Two of these hold a pool cleaner's cover to its tray, so 120,000 are needed a year. Measured from the hinge axis, the tray offers two lugs 5 mm wide at x ±32, with 2.8 mm holes for 2.5 mm pins. The cover has a ledge whose top is 25 mm above the axis; it is 54 mm long, and its edge lies 0.9 mm outboard of the axis. Beads 1 mm high, with 50° faces, stand on it from x 20 to 27 on both sides. The recess round the part is 131 mm wide at the hinge and narrows to 82 mm at 50 mm above it. When the cleaner is lifted full of water, each side carries up to 125 N. It must open and close by finger, stay shut by itself, and swing down out of the way. Sun, sand and chlorinated water are usual.

Carrying 125 N and clicking shut are separate jobs, so separate features do them. A rigid tongue, 12 mm wide and 2.9 mm thick, hooks over the plain middle of the ledge. With the load about 2 mm from its root, it sees 125 x 2 / (12 x 2.9²/6) = 15 MPa.

On each side of the tongue a spring finger 19.5 mm long clicks over a bead. Lifting its barb by 1 mm strains it by about 1.5 x 2.5 x 1 / 17.5² = 1.2%. PC-ABS stands that repeatedly and is tough enough for the tongue. The fingers also rest on the ledge and take up the tongue's 0.4 mm of play.

The lever is about 129 mm wide and 48 mm tall, with a 2.2 mm face and a skirt behind it. A slot behind the top edge takes the fingertips, with a lip to pull on. Notches clear the lugs by 0.2 to 0.3 mm a side.

CAD program (CadQuery, mm):

```python
"""Latch. About its hinge, with its outer face toward +y. The tongue carries the tray on the plain middle of the ledge; its two fingers click over the beads, and bear on the ledge to take up its play."""

import math
import cadquery as cq

DRAFT = 1
GAP = 0.3  # between mouldings that meet or run
PRESS = 0.02  # of a pin in its cored hole; the knurl on its end bites 0.1 deeper
SIDES = (1, -1)
LATCH_Z = 53
LATCH = [(52, -3.6, 20), (64.3, 3, 5), (64.3, 16, 14), (43, 44, 10)]
LATCH_PANEL = [(50, 3, 6), (53, 12, 7), (42, 22, 14)]
LATCH_BACK, LATCH_INNER, LATCH_FACE, LATCH_SKIRT_Z = -5.2, 1.4, 3.6, 6
FINGER_HALF, FINGER_LIP = 35, (18, 1.6)  # the slot behind its top edge; half length and reach of the lip in it
LUG_X = 32
LUG_WIDTH = 5
LUG_NOTCH = 4.5
LATCH_PIN = 2.5
LEDGE_Z = 78
BEAD, BEAD_ANGLE, BARB_LENGTH = 1, 50, 4  # about 16 N at the lip
TONGUE_HALF, TONGUE_PLAY, FINGER_T, FINGER_LENGTH, FINGER_REACH = 6, 0.4, 2.1, 19.5, 5  # the hook, and the spring finger on each side of it


def both(corners):
    """Corners of one half, followed by their mirror images."""
    return [*corners, *((-u, *rest) for u, *rest in corners[::-1] if u)]


def outline(corners, grow=0, plane="XY", offset=0):
    """Straight sides with round corners (u, v, radius), counter-clockwise, moved out by grow."""
    points, ends = [cq.Vector(u, v) for u, v, _ in corners], []
    for k, point in enumerate(points):
        a, b = (point - points[k - 1]).normalized(), (points[(k + 1) % len(points)] - point).normalized()
        turn = math.atan2(a.cross(b).z, a.dot(b))
        out = cq.Vector((a + b).y, -(a + b).x).normalized()
        point = point + out * (grow / math.cos(turn / 2))
        radius = max(corners[k][2] + math.copysign(1, turn) * grow, 0.2) if corners[k][2] else 0
        reach = radius * abs(math.tan(turn / 2))
        ends.append((point - a * reach, point - out * (math.copysign(radius, turn) * (1 / math.cos(turn / 2) - 1)), point + b * reach))
    path = cq.Workplane(plane).workplane(offset=offset).moveTo(ends[0][0].x, ends[0][0].y)
    for k, (start, middle, end) in enumerate(ends):
        if k:
            path = path.lineTo(start.x, start.y)
        if corners[k][2]:
            path = path.threePointArc((middle.x, middle.y), (end.x, end.y))
    return path.close()


def box(x0, x1, y0, y1, radius=0):
    (x0, x1), (y0, y1) = sorted((x0, x1)), sorted((y0, y1))
    return [(x0, y0, radius), (x1, y0, radius), (x1, y1, radius), (x0, y1, radius)]


def drafted(corners, start, end, draft=DRAFT, grow=0, plane="XY"):
    """An outline drawn from start to end along the plane's normal, narrowing as it goes."""
    if not draft:
        return outline(corners, grow, plane, start).extrude(end - start)
    loss = abs(end - start) * math.tan(math.radians(draft))
    wires = [outline(corners, grow, plane, start).val(), outline(corners, grow - loss, plane, end).val()]
    return cq.Workplane(obj=cq.Solid.makeLoft(wires, True))


def lean(height, draft=DRAFT):
    return height * math.tan(math.radians(draft))


SIDE_VIEW = cq.Plane(origin=(0, 0, 0), xDir=(-1, 0, 0), normal=(0, 1, 0))  # u = -x, v = z, normal +y

low, tip = LEDGE_Z - LATCH_Z, TONGUE_HALF + FINGER_LENGTH
under, seat = LEDGE_Z - LATCH_Z + BEAD + 0.2, LEDGE_Z - LATCH_Z + TONGUE_PLAY
top = under + FINGER_T
fingers = [(-FINGER_REACH, under, 0), (LATCH_INNER + 0.5, under, 0), (LATCH_INNER + 0.5, top, 0), (-FINGER_REACH, top - 0.1, 0)]
tongue = [(-4, under, 0), (-2.2, seat + 0.05, 0), (LATCH_INNER + 0.5, seat, 0), (LATCH_INNER + 0.5, under, 0)]
taper = both([(TONGUE_HALF, seat, 0), (tip - 2 * BARB_LENGTH, under, 0)])  # the tongue runs out under the fingers, and thickens their roots
barb = [(-4, under, 0), (-1.9, low, 0), (-0.3 - lean(under - low, 90 - BEAD_ANGLE), low, 0), (-0.3, under, 0)]
lip, reach = FINGER_LIP
slot = both([(FINGER_HALF, -15, 0), (FINGER_HALF, 0.6, 3.5), (lip + 3, 0.6, 3), (lip, 0.6 - reach, 3)])
eye = [(-3, -2.9, 2.7), (LATCH_INNER + 0.5, -3.1, 0), (LATCH_INNER + 0.5, 3.3, 0), (-3, 2.9, 2.7)]

latch = (
    drafted(both(LATCH), LATCH_BACK, LATCH_FACE, 3, plane=SIDE_VIEW)
    .faces(">Y").edges().fillet(1.5)
    .union(drafted(both(LATCH_PANEL), LATCH_FACE, LATCH_FACE + 0.7, 60, plane=SIDE_VIEW))
    .cut(drafted(both(LATCH), LATCH_BACK, LATCH_INNER, 3, -2.2, SIDE_VIEW))
    .cut(drafted(box(-70, 70, -10, LATCH_SKIRT_Z), LATCH_BACK - 1, LATCH_INNER, 3, plane=SIDE_VIEW))
    .cut(drafted(slot, LATCH[-1][1] - 5, 50, 0))
    .union(drafted(fingers, -tip, tip, 0, plane="YZ"))
    .union(drafted(tongue, -tip, tip, 0, plane="YZ").intersect(drafted(taper, LATCH_BACK, LATCH_FACE, 0, plane=SIDE_VIEW)))
)
for s in SIDES:
    latch = latch.cut(drafted(box(s * TONGUE_HALF, s * (tip + 2), -0.3, LATCH_INNER, 0.8), low, top + 1, 0))
latch = latch.union(drafted([(LATCH_INNER, -3, 0), (LATCH_INNER + 1, -3, 0), (LATCH_INNER + 1, top, 0), (LATCH_INNER - 0.35, top, 0)], -tip, tip, 0, plane="YZ"))  # draft for the slide
for s in SIDES:
    x = s * LUG_X
    latch = (
        latch.union(drafted(barb, s * (tip - BARB_LENGTH), s * tip, 0, plane="YZ"))
        .union(drafted(eye, x - 7, x + 7, 0, plane="YZ").intersect(drafted(box(-x - 6.1, -x + 6.1, -4, 4), LATCH_INNER + 0.5, -4, plane=SIDE_VIEW)))
        .cut(drafted(box(-x - LUG_WIDTH / 2 - GAP, -x + LUG_WIDTH / 2 + GAP, -10, LUG_NOTCH), -4, 5, plane=SIDE_VIEW))
        .cut(cq.Workplane("YZ", origin=(x - 6.2, 0, 0)).circle((LATCH_PIN - PRESS) / 2).extrude(12.4))
    )

result = latch
```
